- Holds worm and motor of a head's tilt gear, between two neck plates 53.3 mm apart.
- Datum: the worm's axis, at its mesh with the wheel. The wheel is 52 mm across, its axis 33 mm below the worm's. This distance must be kept and must survive dismantling.
- Worm shaft: 10 mm, in two 6800 bearings (19 x 5), at 24 to 29 and 39 to 44. The front one arrives pressed onto the worm.
- Coupling: 16 mm across, 44 to 70. Its cross pin, at 49, is driven in after assembly; its set screw, at 62, needs a key.
- Motor: face at 74, boss 22 x 2.5, four M3 threads on a 19.8 mm square.
- The neck's skin is 20 mm above the worm's axis at 24, and further off behind.
- Thrust: 96 N along the worm, both ways.
- 15 a year.

One block keeps bearings and motor in line, so I mill it from 6061: 53.3 wide to fill the space between the plates, 36 high and 50 long. Its lower front corner clears the wheel by about 2 mm.

The two bearing seats open to opposite ends. Between them stays a 10 mm land with a 16 mm bore. Thrust one way pushes the front bearing against it, thrust the other way the rear one. The rear seat is a press fit and the front one slides, so the worm goes in with its bearing on.

The motor's screws come from the front, down 6 mm wells 25 mm deep, so M3 x 30 is long enough. Two 6 mm cross holes let in the punch for the pin and the key for the set screw.

Two M4 threads on each side fasten the block. Two reamed 4 mm dowel holes set the 33 mm, and bring it back after dismantling.

The part in OpenSCAD (millimetres):

```openscad
// Worm carrier. z is the worm's axis, from the mesh; y points up, away from the wheel.

$fn = 96;
eps = 0.01;

UP = [0, 0, 0];
DOWN = [180, 0, 0];
RIGHT = [0, 90, 0];
LEFT = [0, -90, 0];
FRONT = [90, 0, 0];
SIDES = [1, -1];
PITCH = 0.7;  // M4
CLEAR = 3.4;  // M3
B6800 = [10, 19, 5, 12.9];
LEAD_IN = 0.3;
SLIP = 0.02;
PRESS = 0.01;
GEARMOTOR_BOSS = 22;
GEARMOTOR_SQUARE = 19.8;
NECK_HALF = 33;
NECK_PLATE_T = 6.35;
NECK_IN = NECK_HALF - NECK_PLATE_T;

// along the worm
CARRIER = [24, 74];
CARRIER_H = 36;
CARRIER_SCREWS = [33, 65];
REAR_BEARING = 39;
CROSS_PIN = 49;
COUPLING_SCREW = 62;
CARRIER_DOWELS = [[11, 30], [-11, 68]];

front = CARRIER[0];
rear = CARRIER[1];

// Holes start at the origin and run along +z.

module drill(d, depth, blind = false) {
    translate([0, 0, -eps])
        cylinder(d = d, h = depth + (blind ? eps : 2 * eps));
}

module lead_in(d) {
    translate([0, 0, -eps])
        cylinder(r1 = d / 2 + LEAD_IN + eps, r2 = d / 2 - eps, h = LEAD_IN + 2 * eps);
}

module tap(size, pitch, depth) {
    drill(size, depth, blind = true);
    drill(size - pitch, depth + 2 * pitch, blind = true);
}

module ream(d, depth) {
    lead_in(d);
    drill(d, depth, blind = true);
    drill(d - 0.2, depth + 0.6, blind = true);
}

// A bearing's or pilot's IT7 bore, with its lead-in and a shoulder to stop on.
module seat(d, depth) {
    lead_in(d);
    drill(d, depth, blind = true);
}

difference() {
    translate([-NECK_IN, -CARRIER_H / 2, front])
        cube([2 * NECK_IN, CARRIER_H, rear - front]);

    translate([0, 0, rear]) rotate(DOWN) {
        seat(GEARMOTOR_BOSS, 4);
        drill(20, rear - REAR_BEARING - B6800[2], blind = true);
    }

    // 6800 bearings
    translate([0, 0, REAR_BEARING + B6800[2]]) rotate(DOWN)
        seat(B6800[1] - PRESS, B6800[2]);
    translate([0, 0, front]) rotate(UP)
        seat(B6800[1] + SLIP / 2, B6800[2]);  // this one slides in with the worm
    translate([0, 0, REAR_BEARING]) rotate(DOWN)
        drill(16, REAR_BEARING - front);

    for (a = SIDES, b = SIDES)
        translate([a * GEARMOTOR_SQUARE / 2, b * GEARMOTOR_SQUARE / 2, 0]) {
            translate([0, 0, front]) rotate(UP)
                drill(6, (rear - front) / 2, blind = true);
            translate([0, 0, rear]) rotate(DOWN)
                drill(CLEAR, (rear - front) / 2);
        }

    // ways for the punch and the key
    for (z = [CROSS_PIN, COUPLING_SCREW])
        translate([0, CARRIER_H / 2, z]) rotate(FRONT)
            drill(6, CARRIER_H);

    for (side = SIDES, z = CARRIER_SCREWS)
        translate([side * NECK_IN, 0, z]) rotate(side > 0 ? LEFT : RIGHT)
            tap(4, PITCH, 11);

    for (at = CARRIER_DOWELS)
        translate([-NECK_IN, at[0], at[1]]) rotate(RIGHT)
            ream(4 + SLIP, 7);
}
```
